Four of these carry a 23 kg bench instrument, so that its plastic shell doesn't have to. Each links the metal chassis to a rubber foot through the shell's floor. Heights are from the floor's underside.
- The chassis plate's underside lies at 81 mm. The plate is 6 mm thick, with a 5.5 mm hole over each foot.
- The shell's floor is 3.5 mm thick, with a 10 mm hole. Inside, it is flat for 10.5 mm round the hole's axis.
- Under the floor sits the foot. Its web is 5.6 mm thick with a 9.2 mm hole, and should be squeezed to 5 mm by a washer below.
- Load: 23 × 9.81 / 4 = 56 N down.
- The foot must not work loose as rubber and plastic creep.
- 3,200 a year.

Rubber and plastic creep, so a screw that clamps only them loses its grip. Here a 9 mm spigot passes through floor and foot and ends 3.5 + 5 = 8.5 mm below the shoulder. The foot's screw pulls its washer tight against that metal end, and the rubber is always squeezed by the same 0.6 mm.

The body is 81 − 3.5 = 77.5 mm long and 20 mm across, nearly all that the flat part of the floor allows. Strength doesn't ask for that much. The width spreads the load on the plastic: 56 N over a ring of 205 mm² is 0.3 MPa.

Both ends have M5 threads 13 mm deep. The lower one runs through the spigot into the body, and leaves 2 mm of wall round the thread.

All of it is round, so it is turned from 6061 bar and drilled and tapped at both ends. The chamfers are 0.5 mm.

CAD program (CadQuery, mm):

```python
"""Leg, upright. Z = 0 is its shoulder, which stands on the shell's floor, 3.5 mm above the floor's underside."""

import cadquery as cq

FLOOR = 20  # underside of the shell's floor, above the bench
WALL = 3.5
LEG_PIN_D, FOOT_WEB = 9, 5  # a leg's spigot passes the shell and the foot, so that its screw tightens on metal
PLATE_T = 6
LEG_D = 20
BASE = 107  # top of the chassis plate, above the bench
UNDER_BASE = BASE - PLATE_T
PITCH = {2: 0.4, 2.5: 0.45, 3: 0.5, 4: 0.7, 5: 0.8}


def tapped(body, face, d, depth):
    """Blind thread, with the tap drill running on beyond it."""
    body = body.faces(face).workplane().hole(d, depth)
    return body.faces(face).workplane().hole(d - PITCH[d], depth + 2 * PITCH[d])


length = UNDER_BASE - FLOOR - WALL
leg = (
    cq.Workplane("XY")
    .circle(LEG_D / 2)
    .extrude(length)
    .edges("%CIRCLE")
    .chamfer(0.5)
    .faces("<Z")
    .workplane()
    .circle(LEG_PIN_D / 2)
    .extrude(WALL + FOOT_WEB)
    .faces("<Z")
    .edges()
    .chamfer(0.5)
)
for end in (">Z", "<Z"):
    leg = tapped(leg, end, 5, 13)

result = leg
```
